This is the closed end of a small hydraulic cylinder, used twice in each robot.

All lengths run from the end of the cylinder tube. The tube is 33 mm outside with a 25 mm bore. Inside its end it has a sealing land of 29.7 mm, 4 mm deep, then an M28 x 1 thread to 12.5 mm. The O-ring is 26.5 x 2 mm. The piston should stop 20 mm inside the tube, and oil must still get behind it there. A G1/8 banjo fitting with a 14 mm face enters from the side, 9 mm outside the tube's end.

Behind the cap, a rod end with an M12 x 1.25 female thread is locked by a nut 6 mm high; its shank begins 10 mm behind the cap and needs 16 mm of thread. Oil reaches 8 MPa, which loads the rod end with up to 3.9 kN. Twelve a year.

Every feature except the port and the spanner flats lies on one axis, so the cap is turned from free-cutting steel bar in one piece, stub included.

The body is 38 mm across and 18 mm long, enough for the port, with a spot face 15 mm wide for the fitting. Two flats, 32 mm apart, take the spanner that tightens it on the tube.

The spigot is 20 mm long, and its end is the piston's stop. It carries the O-ring's groove at 26.5 mm, which squeezes the 2 mm cord by 20 %, then the M28 x 1 thread and a 24.9 mm pilot. Oil enters by a 5 mm hole and a 6 mm one on the axis. A recess 17 mm wide and 1 mm deep lets it act on a piston that lies on the cap.

The M12 x 1.25 stub is 26 mm long: 10 mm for nut and gap, 16 mm in the rod end. At its 10.1 mm relief groove, 3.9 kN gives 49 MPa.

The model, in FreeCAD:

```python
"""Cap 25. z = 0 is the back of its 38 mm body: the tube's end lies at z = 18, the spigot points to +z and the stub to -z."""

import FreeCAD as App
import Part
from FreeCAD import Vector

X = Vector(1, 0, 0)
Z = Vector(0, 0, 1)
THIN_NUT = 6  # ISO 4035: height for M12
G18 = (9.73, 0.907)
LEAD_IN = 0.5

M12F = (12, 1.25)
bore = 25
end = 38
stub = 16
flats = 32  # of cap and gland
CAP_L = 18
SPIGOT = 20
PORT_AT = 9
NUT_GAP = 4
SEAL_LAND = 4
TUBE_THREAD = 12.5
BARREL_THREAD = 3
STATIC_GROOVE = 1.5
END_FLATS = 10


def hole(place, into, d, depth):
    """A flat-bottomed hole from a point of a face."""
    return Part.makeCylinder(d / 2, depth, place, into)


def tap_drill(d, pitch):
    return round(d - pitch, 1)


def tapped(place, into, thread, depth):
    """A blind tapped hole; it is drilled two pitches deeper."""
    d, pitch = thread
    return [hole(place, into, d, depth),
            hole(place, into, tap_drill(d, pitch), depth + 2 * pitch)]


def half_section(start):
    """The half section of the turned piece.
    Shoulders and ends are chamfered by LEAD_IN; grooves stay sharp."""
    r_stub = M12F[0] / 2
    r_relief = relief(*M12F) / 2
    r_end = end / 2
    # the spigot that the cap screws into the tube: groove for the static seal, thread, pilot
    r_groove = (bore + STATIC_GROOVE) / 2
    r_thread = (bore + BARREL_THREAD) / 2
    r_pilot = (bore - 0.1) / 2
    z_groove = CAP_L + SEAL_LAND - 0.5
    z_thread = CAP_L + TUBE_THREAD - 0.5
    top = CAP_L + SPIGOT
    corners = [
        (0, start),
        (r_stub - LEAD_IN, start),
        (r_stub, start + LEAD_IN),
        (r_stub, -2.5),
        (r_relief, -2.5),
        (r_relief, 0),
        (r_end, 0),
        (r_end, CAP_L),
        (r_groove, CAP_L),
        (r_groove, z_groove),
        (r_thread, z_groove),
        (r_thread, z_thread - LEAD_IN),
        (r_thread - LEAD_IN, z_thread),
        (r_pilot, z_thread),
        (r_pilot, top - LEAD_IN),
        (r_pilot - LEAD_IN, top),
        (0, top),
    ]
    points = [Vector(r, 0, z) for r, z in corners]
    return Part.Face(Part.makePolygon(points + points[:1]))


def relief(d, pitch):
    """The diameter of a thread's relief groove."""
    return round(d - 1.5 * pitch, 1)


def flats_on(z, across):
    """The cutters for two flats on a round between two heights."""
    height = z[1] - z[0]
    return [Part.makeBox(2 * across, across, height, Vector(-across, y, z[0]))
            for y in (across / 2, -1.5 * across)]


OIL_WAY = 5


def oil_port(z):
    face = end / 2 - 1.5
    return [hole(Vector(end / 2, 0, z), -X, 15, 1.5),
            *tapped(Vector(face, 0, z), -X, G18, 7.5),
            hole(Vector(face, 0, z), -X, OIL_WAY, face)]


# The length of the M12 stub at the back of the cap: for a rod end and its nut.
cap_stub = stub + NUT_GAP + THIN_NUT

part = half_section(-cap_stub).revolve(Vector(0, 0, 0), Z, 360)
top = Vector(0, 0, CAP_L + SPIGOT)
cutters = [
    hole(top, -Z, OIL_WAY + 1, SPIGOT + PORT_AT + 3),
    hole(top, -Z, bore - 8, 1),  # oil gets behind a piston that lies on the cap
]
cutters += oil_port(CAP_L - PORT_AT)
cutters += flats_on((0, END_FLATS), flats)
for cutter in cutters:
    part = part.cut(cutter)

result = part.removeSplitter()
Part.show(result)
```
